Eight blank holders stand in a row in a pull-out tray of a dental mill. A gripper lifts them out and sets them back, sometimes wet.

- Datum: the first holder's centre (x = 0, y = 0) and the level of the holders' soles (z = 0). Pitch 62 mm toward +y.
- Each foot is 60 mm wide and reaches 26 mm forward and 20 mm back. A 12 mm stud stands 14 mm out of its sole.
- The gripper may be 1.5 mm out of place.
- A holder that is turned round must not seat.
- Each holder weighs up to 2.5 kg.
- Ball slides: inner faces 144 mm apart, front ends at y = -39, fixing holes at y = -19, 121 and 191, z = 8.
- A latch keeper, 50 x 14 mm, sits on the rear end at y = 460, z = -5, held by two M3 screws at x = -19 and 19.
- The shut door leans: its inner face is at y = -79 at z = 32, and at y = -85 at z = -3.
- Pulled by hand; 300 a year.

Acetal slides well against steel studs and hardly swells in coolant. The tray is routed from plate, 45 mm high and 536 mm long.

Each nest is a hole of 12.4 mm with a 2.5 mm lead-in cone, which centres the stud before the foot enters its 3 mm deep pocket. A dish 2 mm deep round the hole lets drips run out through it once the holder is lifted. While a holder stands there, its foot covers the whole dish, and about 1.5 ml of what runs down the foot would stay in the pocket round it. So each nest also has two 8 mm drain holes through the floor, 35 mm to the left and right of its centre. They begin 1 mm outside the foot, and empty the pocket under a standing holder; only the 0.5 mm gaps in front of the foot and behind it still hold a few drops.

Behind each nest but the last, a post stands 22 mm from the centre and 16 mm above the sole. A correct foot ends at 20 mm. A reversed one reaches 26 mm, lands on the post, and keeps its 14 mm stud out of the hole. The rear wall does this for the last nest.

The side walls are 9 mm thick, tapped M4 for the slides. Four holders stand behind the last screw and make 14.7 N m. With 45 mm walls and a 16 mm floor the tray sags about 0.3 mm at the last nest, and about 0.6 mm in time, since acetal creeps under a standing load. The lead-in can't take up a drop, but this one does no harm: the gripper lets the holder go that much above its seat, with the stud already deep in its hole.

An oblong hole in front is the hand grip.

CAD program (CadQuery, mm):

```python
"""Magazine tray. The brief's datum, the first holder's centre at the level of the soles, lies at (0, 102, 176) here."""

import cadquery as cq

PULL_STUD_D = 12
FOOT_DROP = 90
FOOT_W = 60
FOOT_TOE = -26
FOOT_HEEL = 20
PLACES, HOLDER_PITCH, FIRST_PLACE, HOLDER_Z = 8, 62, 102, 266
NESTS = [FIRST_PLACE + k * HOLDER_PITCH for k in range(PLACES)]
TRAY_W, TRAY_Y, TRAY_Z, TRAY_FLOOR = 144, (26, 562), (163, 208), 179
NEST_PLAY, NEST_HOLE, NEST_LEAD_IN = 0.5, PULL_STUD_D + 0.4, 2.5  # a nest catches a stud that is 3 out of place, and centres it before the foot enters
NEST_DISH, TRAY_CHAMFER = (46, 26, 2), 1.5
NEST_DRAIN_D, NEST_DRAIN_X = 8, FOOT_W / 2 + 5  # on both sides of each nest: a standing foot covers the dish, but not these
KEY_POST, KEY_GAP = (20, 9, 16), 2  # behind each nest: a holder that is turned round lands on it with its toe, before its stud enters
STRIKE_T, STRIKE_Z = 3, 171
STRIKE_SCREW_D, STRIKE_SCREW_PITCH, STRIKE_SCREW_LENGTH = 3, 0.5, 10
STRIKE_SCREW_X = 19
SLIDE_Y = 63
SLIDE_Z = 184
SLIDE_HOLES = (20, 160, 230)
TRAY_SCREW_D = 4


def symmetric(half):
    return half + [(-x, y) for x, y in reversed(half)]


(front, rear), half, sole = TRAY_Y, TRAY_W / 2, HOLDER_Z - FOOT_DROP

tray = (
    cq.Workplane("XY", origin=(0, 0, TRAY_Z[0]))
    .polyline(symmetric([(half + 10, front), (half + 10, SLIDE_Y - 5), (half, SLIDE_Y - 5), (half, rear)]))
    .close()
    .extrude(TRAY_Z[1] - TRAY_Z[0])
    .edges(cq.selectors.BoxSelector((-half - 1, SLIDE_Y - 6, TRAY_Z[0]), (half + 1, SLIDE_Y - 4, TRAY_Z[1])))
    .fillet(5)
    .edges("|Z and <Y")
    .fillet(24)
    .edges("|Z and >Y")
    .fillet(4)
)

cavity = (
    cq.Workplane("XY", origin=(0, 0, TRAY_FLOOR))
    .polyline(symmetric([
        (half + 5, front + 5),
        (half + 5, SLIDE_Y - 10),
        (half - 9, SLIDE_Y - 4),
        (half - 9, NESTS[-1] + FOOT_HEEL + KEY_GAP),
    ]))
    .close()
    .extrude(TRAY_Z[1] - TRAY_FLOOR)
    .edges("|Z and (not <Y) and (not >Y)")
    .fillet(5)
    .edges("|Z and <Y")
    .fillet(15)
    .edges("|Z and >Y")
    .fillet(10)
)
tray = tray.cut(cavity).faces(">Z").edges().chamfer(TRAY_CHAMFER)

grip = (
    cq.Workplane("XY", origin=(0, front + 24, TRAY_Z[0]))
    .rect(96, 26)
    .extrude(TRAY_Z[1] - TRAY_Z[0])
    .edges("|Z")
    .fillet(12)
)
tray = tray.cut(grip)

feet = (
    cq.Workplane("XY", origin=(0, 0, sole))
    .pushPoints([(0, y + (FOOT_TOE + FOOT_HEEL) / 2) for y in NESTS])
    .rect(FOOT_W + 10, FOOT_HEEL - FOOT_TOE + 2 * NEST_PLAY)
    .extrude(TRAY_FLOOR - sole)
    .edges("|Z")
    .fillet(5)
)
dishes = (
    cq.Workplane("XY", origin=(0, 0, sole - NEST_DISH[2]))
    .pushPoints([(0, y) for y in NESTS])
    .rect(NEST_DISH[0], NEST_DISH[1])
    .extrude(NEST_DISH[2])
    .edges("|Z")
    .fillet(12)
)
drains = (
    cq.Workplane("XY", origin=(0, 0, TRAY_Z[0]))
    .pushPoints([(x, y) for y in NESTS for x in (-NEST_DRAIN_X, NEST_DRAIN_X)])
    .circle(NEST_DRAIN_D / 2)
    .extrude(TRAY_FLOOR - TRAY_Z[0])
)
tray = tray.cut(feet).cut(dishes).cut(drains)

key_posts = (
    cq.Workplane("XY", origin=(0, 0, TRAY_FLOOR))
    .pushPoints([(0, y + FOOT_HEEL + KEY_GAP + KEY_POST[1] / 2) for y in NESTS[:-1]])  # the rear wall does it for the last
    .rect(KEY_POST[0], KEY_POST[1])
    .extrude(sole + KEY_POST[2] - TRAY_FLOOR)
    .edges("|Z")
    .fillet(2)
)
tray = tray.union(key_posts)

tray = (
    tray.copyWorkplane(cq.Workplane("XY", origin=(0, 0, sole - NEST_DISH[2])))
    .pushPoints([(0, y) for y in NESTS])
    .cskHole(NEST_HOLE, NEST_HOLE + 2 * NEST_LEAD_IN, 90)
)

# Tapped holes: right through the side walls for the slides, blind with the tap drill's run-out for the strike
slide_holes = (
    cq.Workplane("YZ", origin=(0, 0, SLIDE_Z))
    .pushPoints([(SLIDE_Y + y, 0) for y in SLIDE_HOLES])
    .circle(TRAY_SCREW_D / 2)
    .extrude(half + 1, both=True)
)
strike_seats = cq.Workplane("XZ", origin=(0, rear + STRIKE_T, STRIKE_Z)).pushPoints(
    [(-STRIKE_SCREW_X, 0), (STRIKE_SCREW_X, 0)]
)
strike_threads = strike_seats.circle(STRIKE_SCREW_D / 2).extrude(STRIKE_SCREW_LENGTH + 2 * STRIKE_SCREW_PITCH)
strike_drills = strike_seats.circle((STRIKE_SCREW_D - STRIKE_SCREW_PITCH) / 2).extrude(
    STRIKE_SCREW_LENGTH + 4 * STRIKE_SCREW_PITCH
)
tray = tray.cut(slide_holes).cut(strike_threads).cut(strike_drills)

result = tray
```
